When a 600 V, 200 A switch opens, each pole's arc has to be drawn into steel plates and its gas let out upward, away from the other poles; 4,500 housings a year do this. Measured from the middle of the housing's front edge, on the base it stands on, a pair of blades 9 mm thick swings in up to 25 mm deep, over a fixed contact 39 mm high. Five notched plates, 27.6 mm wide, 1.5 mm thick and reaching 30 mm back, sit 7 mm apart from 51 mm up, and a separate hood closes the front. The base offers screw bosses 26 mm to the left, 9 and 30 mm back, and has a live terminal in a 25 mm pocket 19 mm to the right, 15 mm back. Phase barriers stand 33.5 mm either side, the box wall 44 mm back and the lined cover 113 mm up.

The housing must insulate, stand an arc and hold plates in grooves, so I compression-mould it in BMC. A slide drawn out of the front forms the chamber and the grooves.

The chamber is 22 mm wide for the 9 mm blade pair. Draft of 1° narrows each groove toward the back, so it is 2.65 mm high above the foot's front edge and ends at 2.65 - 2 x 30 x tan 1° = 1.6 mm, just over the plate. Plates slide in easily and sit firmly, and the hood keeps them there.

The chamber is 38 mm deep and the grooves 30 mm, which leaves an 8 mm flue behind the plates. Gas leaves through three 4 mm slots in the roof, 90 mm up, with 23 mm free below the cover.

Gas must not escape sideways, toward the other poles. The hood's back wall leans 1° away from the tower. If the tower's front leaned back 1° like its other sides, the two would touch only at the foot and stand 2 x 90 x tan 1° = 3.1 mm apart at the roof. That would open some 130 mm² on each side, against 350 mm² in the roof. So the tower's front leans 1° forward instead, 1.6 mm at the top, and lies against the hood over its whole height, with the chamber and grooves carried out through it. The slide forms that face too. The hood goes on the base first, and the housing is lowered behind it.

The foot is 66 mm wide and 4 mm thick, fits between the barriers and shuts the live terminal in. Both screws are on the left, because on the right the front one would land in the terminal's pocket.

The model, in FreeCAD:

```python
"""Arc chute. Each pole vents on its own through its roof, into the free room under the lined cover."""

import FreeCAD as App
import Part
from FreeCAD import Vector
from math import radians, tan

SHEET = 1.5
DRAFT = 1
PIN_DRAFT = 0.6
TAPPING_HOLE = 4.4
CHUTE_DEPTH = 38
CHUTE_HEIGHT = 87
CHUTE_WALL = 4
CHUTE_SCREWS = [(-26, 9), (-26, 30)]
ARC_PLATES, ARC_DEPTH = [51 + 7 * k for k in range(5)], 30
SLIDE_OUT = 2  # carries chamber and grooves out through the front, which leans 1.6 forward


def drafted_block(x0, x1, z0, z1, length, out=0, overhang=False):
    """A block from y = -out to length, sized at y = 0, its four sides drawn in by the draft.
    With an overhang, the side at z1 leans out instead."""
    d, e = length * tan(radians(DRAFT)), out * tan(radians(DRAFT))
    return Part.makeWedge(x0 - e, -out, z0 - e, z0 + d, x0 + d,
                          x1 + e, length, z1 + e, z1 + d if overhang else z1 - d, x1 - d)


def arm(a, b, width, z):
    """Outline of a slot between the centres a and b, at height z."""
    a, b = Vector(a[0], a[1], z), Vector(b[0], b[1], z)
    along = (b - a).normalize() * (width / 2)
    side = Vector(-along.y, along.x, 0)
    return Part.Wire([
        Part.Arc(a + side, a - along, a - side).toShape(),
        Part.LineSegment(a - side, b - side).toShape(),
        Part.Arc(b - side, b + along, b + side).toShape(),
        Part.LineSegment(b + side, a + side).toShape(),
    ])


def chute_chamber():
    """Open toward the blades, with a groove for each plate and a flue behind them."""
    chamber = drafted_block(-11, 11, -2, CHUTE_HEIGHT, CHUTE_DEPTH, SLIDE_OUT)
    groove = SHEET + 1.15
    plates = [drafted_block(-14.5, 14.5, z - groove / 2, z + groove / 2, ARC_DEPTH, SLIDE_OUT)
              for z in ARC_PLATES]
    return chamber.multiFuse(plates).removeSplitter()


# Tower and foot, drafted upward; their front leans forward, to lie against the hood
tower, foot = [
    drafted_block(-half, half, -(CHUTE_DEPTH + CHUTE_WALL), 0, height, overhang=True)
    .rotated(Vector(0, 0, 0), Vector(1, 0, 0), 90)
    for half, height in ((19, CHUTE_HEIGHT + 3), (33, CHUTE_WALL))
]
chute = tower.fuse(foot).removeSplitter()
chute = chute.cut(chute_chamber())

# Vents through the roof
top, vent_depth = CHUTE_HEIGHT + 3, 5
for x in (-7, 0, 7):
    a, b = (x, 8), (x, CHUTE_DEPTH - 3)
    end_width = 4 - 2 * vent_depth * tan(radians(DRAFT))
    vent = Part.makeLoft([arm(a, b, 4, top), arm(a, b, end_width, top - vent_depth)], True, True)
    chute = chute.cut(vent)

# Screw holes, narrowing downward
radius = (TAPPING_HOLE + 0.2) / 2
for x, y in CHUTE_SCREWS:
    chute = chute.cut(Part.makeCone(radius - CHUTE_WALL * tan(radians(PIN_DRAFT)), radius,
                                    CHUTE_WALL, Vector(x, y, 0)))

result = chute.removeSplitter()
Part.show(result)
```
